Frame of a locking carabiner for dog leashes, carrying the pull from a swivel pin to a ring in its far bend. Sizes in mm; zero is the swivel axis at the outer end face.
- Pull: 4 kN.
- Pin: 5, grip 6.6, inside head 7.3 with edge radius 0.5; outside washer 8.6.
- Gate rivet: 2.35, at 13.9 sideways and 15.6 down. The gate leans 17° outward and swings 43° inward.
- Gate, from the rivet: hinge slot 3.3 wide to 5.5; tip slot 2.8 wide to 34.6, floor 2.1 inward of its axis; pocket 5.4 wide, 25.7 to 29.2, floor 1 inward. It shares the load at 4 kN.
- Lock sleeve round the gate, from 3.7 behind the rivet to 28.8: bore 9 at the hinge and 9.1 at the tip, exit slot 6 wide. The hinge leg keeps it twisted while the gate is open.
- Strut end 0.6 × 2.4, leaning 36° inward from the shut gate's axis, rocks at 3 inward, 1.4 along, pressing 65 N.
- Outdoors; gold; 100,000 a year.

4 kN in a light outdoor frame points to 7075-T6, forged and anodised gold. I make it an open D, so that the ring hangs almost under the pin and the pull passes about 9.5 mm from the spine's centre.

Bending stretches the inner edge most, so the spine's bead sits there, 6.2 to 7.6 mm thick, and thins to a 2.7 mm flange. The pin's boss is 9 mm across. Beside the head's flat seat the corner turns in arcs of 1.3 and 4 mm, because the whole pull goes round it.

The faces that fit the gate are milled after forging. The hinge leg is 3.2 mm thick for the 3.3 mm slot, and the nose 2.5 mm for the 2.8 mm slot. The nose ends in a 4.4 mm key whose shoulders stand 0.3 mm from the pocket's end, so the gate helps only once the frame stretches. The key's outer side tapers at 30°, to lead the sleeve's slot over it. A round seat of 0.8 mm radius takes the strut.

CAD program (CadQuery, mm):

```python
"""Body."""

import cadquery as cq
from math import cos, radians, sin, tan

DRAFT = tan(radians(5))
STOCK = 0.6                                             # on the boss's ends as forged
BOSS_D, BOSS_L, BOSS_BLEND, BOSS_EDGE_R = 9, 6.6, 2.5, 1.5
PIVOT_HOLE = 5.1
PIN_HEAD_D = 7.3
PIN_EDGE_R = 0.5
HEAD_SEAT_W = PIN_HEAD_D - 2 * PIN_EDGE_R
HEAD_SEAT_ARCS, HEAD_SEAT_RUN = [(1.3, 55), (4, 45)], 7     # radius and angle of the corner that the whole pull turns round, and its run-out
HINGE = (-13.9, -15.6)
GATE_LEAN = 17
GATE_X = (cos(radians(GATE_LEAN)), -sin(radians(GATE_LEAN)), 0)
GATE = cq.Plane((*HINGE, 0), GATE_X, (-sin(radians(GATE_LEAN)), -cos(radians(GATE_LEAN)), 0))
GATE_PLAN = cq.Plane((*HINGE, BOSS_D), GATE_X, (0, 0, -1))  # above the body: X across the shut gate, Y along it
GATE_D = 7
GATE_TIP = 34.6
FORK_W, NOSE_SLOT_W = 3.3, 2.8
FORK_END, NOSE_FLOOR = 5.5, 2.1                         # end of the hinge slot, floor of the nose slot
POCKET_FROM = 25.7
POCKET_TO = 29.2
RIVET_HOLE = 2.4


def on_gate(x, z):
    """A point given across and along the shut gate, in the body's plane."""
    return GATE.toWorldCoords((x, 0, z)).toTuple()[:2]


WEB, LEG = 2.7, 3.4                                     # thickness of the outer flange and of the hinge leg
KEY_W, KEY_Z, KEY_L, KEY_FROM, KEY_TO, KEY_R = 4.4, 28.5, 5, -3.9, 0.8, 0.6
KEY_TAPER_X, KEY_TAPER, KEY_END_R, KEY_CORNER_R = -1.3, 30, 2, 1
KEY_END = POCKET_FROM + 0.7                             # milled from the rivet hole's zero, so that the pocket's lip swings past it
TANG_R, TANG_EDGE = 3.4, 4                              # the tang's edge holds the sleeve twisted until the gate is all but shut
STOP_R = 2.1                                            # inside corner of the stops on tang and nose
TANG_T, NOSE_T, CHEEK_FROM = FORK_W - 0.1, NOSE_SLOT_W - 0.3, -5.2  # milled to fit the gate, which leaves a small step
NECK_FROM, NECK_TO = POCKET_TO - 0.3, GATE_TIP + 0.5    # the key's square shoulders pull on the pocket's end
NOSE_EDGE = 1.6                                         # the nose thins to this toward the gate, as a lead-in
SEAT, SEAT_R, SEAT_LIP = (3, 1.4), 0.8, 0.3             # the seat for the strut (the pusher), to the inside of the rivet
BODY_ROWS = [
    (on_gate(4.2, 4), on_gate(-3.2, 4), LEG, LEG),
    (on_gate(4.4, 2), on_gate(-3.3, 2), LEG, LEG),
    (on_gate(4.4, -0.5), on_gate(-3.5, -1), LEG, LEG),
    (on_gate(4.3, -3.4), on_gate(-3.6, -4.4), LEG, LEG),
    ((-7.7, -10.9), (-14.5, -7.3), LEG, LEG),
    ((-6.6, -10), (-13.2, -5.7), 4.4, LEG),
    ((-5.4, -9), (-11.7, -4), 6.8, LEG),                # the bead ends in a round knob beside the pin's head
    ((-3.9, -7.8), (-9.5, -1.7), 5.4, LEG),
    ((-2.8, -6.8), (-7.3, -0.3), 5.2, 3),
    ((-1.5, -6.2), (-4, -0.2), 4.6),
    ((0, -6), (0, -0.2), 4.6),
    ((1.5, -6.1), (4, -0.2), 4.6),
    ((2.6, -6.4), (6.9, -0.2), 5.4),
    ((3.3, -7), (8.4, -1.7), 6.6),
    ((3.8, -8.3), (9.8, -5.3), 7.6),
    ((3.8, -11), (11.1, -10), 7.6),
    ((3.9, -16), (11.8, -16), 7),
    ((4.1, -23), (12.4, -23), 6.4),
    ((4.5, -33), (12.7, -33), 6.2),
    ((4.4, -43), (12.5, -43.5), 6.2),
    ((3.7, -52), (11.7, -53), 6.2),
    ((2.8, -57.5), (10.6, -60), 6.2),
    ((1.6, -60.2), (7.9, -65.7), 6.2),
    ((-0.3, -61.6), (2.3, -69.6), 6.2),
    ((-3, -61.8), (-3.8, -69.9), 6.2),
    ((-7.5, -60.6), (-10.4, -67.2), 6),
    ((-13.2, -57.8), (-17.2, -62.8), 5.8),
    ((-17.9, -54.2), (-22.2, -58), 5.2),
    ((-20.5, -51.6), (-25.7, -53.5), 3.8),
    (on_gate(2.6, 34.4), on_gate(-3.4, 35.2), NOSE_EDGE),
    (on_gate(1.7, 31), on_gate(-3.8, 31.2), 2.1),
    (on_gate(0.4, KEY_Z), on_gate(-2.4, KEY_Z), WEB),
]
SLEEVE_HEEL = -3.7
PUSHER_T = 0.6
PUSHER_ANGLE = 36
FLANK = -PUSHER_T / 2 - 0.25                            # the tang's side, clear of the pusher's leg
FLANK_RELIEF = 8                                        # degrees by which it falls away, as the strut has play to lean toward it
FLANK_TURN = radians(-90 - GATE_LEAN - PUSHER_ANGLE - FLANK_RELIEF)
SEAT_PLACE = cq.Plane((*on_gate(*SEAT), -BOSS_D), (cos(FLANK_TURN), sin(FLANK_TURN), 0), (0, 0, 1))     # X runs along the flank


def pole_spline(p):
    """The cubic spline with evenly spaced knots over the given poles, drawn through its points at the knots."""
    points = [
        p[0],
        (p[1] * 3 + p[2] * 7 + p[3] * 2) * (1 / 12),
        *[(a + b * 4 + c) * (1 / 6) for a, b, c in zip(p[2:-4], p[3:-3], p[4:-2])],
        (p[-4] * 2 + p[-3] * 7 + p[-2] * 3) * (1 / 12),
        p[-1],
    ]
    tangents = [(p[1] - p[0]) * 3, (p[-1] - p[-2]) * 3]
    return cq.Edge.makeSpline(points, tangents=tangents, parameters=[float(i) for i in range(len(points))], scale=False)


def body_section(inner, outer, bead, web=WEB):
    """A round bead at the inner edge, which falls through a hollow to the flat web."""
    across = cq.Vector(*outer) - cq.Vector(*inner)
    w, h, t = across.Length, bead / 2, web / 2
    plane = cq.Plane(cq.Vector(*inner), across, across.cross(cq.Vector(0, 0, 1)))
    half = [(0, 0), (DRAFT * 0.7 * h, 0.7 * h), (DRAFT * h, h), (0.15 * w, h), (0.24 * w, h), (0.5 * w, t), (0.75 * w, t),
            (w - 1, t), (w - DRAFT * t, t), (w - DRAFT * t / 2, t / 2), (w, 0)]
    return cq.Wire.assembleEdges([
        pole_spline([plane.toWorldCoords((x, y)) for x, y in half]),
        pole_spline([plane.toWorldCoords((x, -y)) for x, y in reversed(half)]),
    ])


def key_forging():
    """A wedge with round ends."""
    h = KEY_W / 2
    half = [(KEY_TO, 0), (KEY_TO - DRAFT * h, h), (KEY_TAPER_X, h), (KEY_FROM + 0.1, h - (KEY_TAPER_X - KEY_FROM) * tan(radians(KEY_TAPER))), (KEY_FROM, 0)]
    side_round = cq.Workplane("XY").box(2 * GATE_D, KEY_W + 0.2, KEY_L).edges("|X").fillet(KEY_END_R)
    corner_round = (
        cq.Workplane("XY")
        .box(KEY_TO - KEY_FROM + 0.2, 2 * KEY_W, KEY_L + 0.2)
        .edges("|Y").fillet(KEY_CORNER_R)
        .translate(((KEY_FROM + KEY_TO) / 2, 0, 0))
    )
    key = (
        cq.Workplane("XY", origin=(0, 0, -KEY_L))
        .polyline(half + [(x, -y) for x, y in half[-2:0:-1]]).close()
        .extrude(2 * KEY_L)
        .edges("|Z").edges("not(<X or >X)").fillet(KEY_R)
        .intersect(side_round)
        .intersect(corner_round)
    )
    return cq.Workplane(obj=key.val().moved(GATE.location * cq.Location((0, 0, KEY_Z))))


def body_forging():
    """The open D, with the round boss blended into its narrow end and the key on its nose."""
    r = BOSS_D / 2
    length = BOSS_L + 2 * STOCK
    points = [(0, STOCK), (0, -BOSS_L - STOCK), (r - 0.3, -BOSS_L - 0.2), (r + 1.8, -BOSS_L + 2), (r + 1.8, -2), (r - 0.3, 0.2)]
    ends = (
        cq.Sketch()
        .face(cq.Wire.makePolygon([cq.Vector(*p) for p in points], close=True))
        .vertices("not(<X or >X)").fillet(BOSS_EDGE_R)
    )
    boss = (
        cq.Workplane("XZ", origin=(0, STOCK, 0)).circle(r).extrude(length)
        .union(cq.Workplane("XZ", origin=(0, STOCK, 0)).rect(BOSS_D + 4, WEB - 0.5).extrude(length))
        .edges("|Y").edges("not(<X or >X)").fillet(BOSS_BLEND)
        .intersect(cq.Workplane("XY").placeSketch(ends).revolve(360, (0, 0, 0), (0, 1, 0)))
    )
    sections = [body_section(*row) for row in BODY_ROWS]
    return cq.Workplane(obj=cq.Solid.makeLoft(sections)).union(boss).union(key_forging())


def head_seat():
    """The seat for the pin's head, each side with the flat, a tight arc, a wide one, and the run-out."""
    side = cq.Workplane("XY", origin=(0, 0, -BOSS_D)).moveTo(0, -BOSS_L).lineTo(HEAD_SEAT_W / 2, -BOSS_L)
    heading = 0
    for radius, angle in HEAD_SEAT_ARCS:
        chord = 2 * radius * sin(radians(angle / 2))
        toward = radians(heading - angle / 2)
        side = side.tangentArcPoint((chord * cos(toward), chord * sin(toward)))
        heading -= angle
    return side.polarLine(HEAD_SEAT_RUN, heading).hLineTo(0).close().extrude(2 * BOSS_D).mirror("YZ", union=True)


def gate_block(x, z, width, length, depth=2 * BOSS_D):
    """A block cut down from above the body, from its low corner across and along the shut gate."""
    return cq.Workplane(GATE_PLAN).moveTo(x, z).rect(width, length, centered=False).extrude(depth)


def body_cuts():
    """What is cut off the forging: seats for the pin's head and the pusher, the tang's end and edge, the gate's stop on the nose, and the key's end."""
    tang_end = (
        gate_block(-5, 0, 10, 6)
        .cut(cq.Workplane(GATE_PLAN).circle(TANG_R).extrude(2 * BOSS_D))
        .cut(gate_block(0, 0, TANG_EDGE, SEAT[1]))
    )
    nose_stop = gate_block(NOSE_FLOOR, GATE_TIP + STOP_R - 10, 6, 10).edges("|Z").fillet(STOP_R)
    key_end = gate_block(-5, KEY_END - 2, 10, 2)
    tang_edge = gate_block(TANG_EDGE, SLEEVE_HEEL - STOP_R, 6, 10).edges("|Z").fillet(STOP_R)
    seat_lip = gate_block(SEAT[0], SEAT[1] - SEAT_LIP, 3, 3)
    seat = cq.Workplane(SEAT_PLACE).circle(SEAT_R).extrude(2 * BOSS_D)
    flank = cq.Workplane(SEAT_PLACE).moveTo(0, FLANK).rect(6, 3, centered=False).extrude(2 * BOSS_D)
    return (
        tang_end
        .union(tang_edge)
        .union(seat_lip)
        .union(seat)
        .union(flank)
        .union(nose_stop)
        .union(key_end)
        .union(head_seat())
    )


body = (
    body_forging()
    .cut(cq.Workplane("XY").box(30, BOSS_D, 30, centered=(True, False, True)))
    .cut(body_cuts())
)
for thickness, start, end in ((TANG_T, CHEEK_FROM, FORK_END), (NOSE_T, NECK_FROM, NECK_TO)):
    cheek = gate_block(-5, start, 10, end - start, BOSS_D - thickness / 2)
    body = body.cut(cheek).cut(cheek.mirror("XY"))
body = (
    body
    .cut(cq.Workplane(GATE_PLAN).circle(RIVET_HOLE / 2).extrude(2 * BOSS_D))
    .cut(cq.Workplane("XZ").circle(PIVOT_HOLE / 2).extrude(BOSS_L + 1))
)

result = body
```
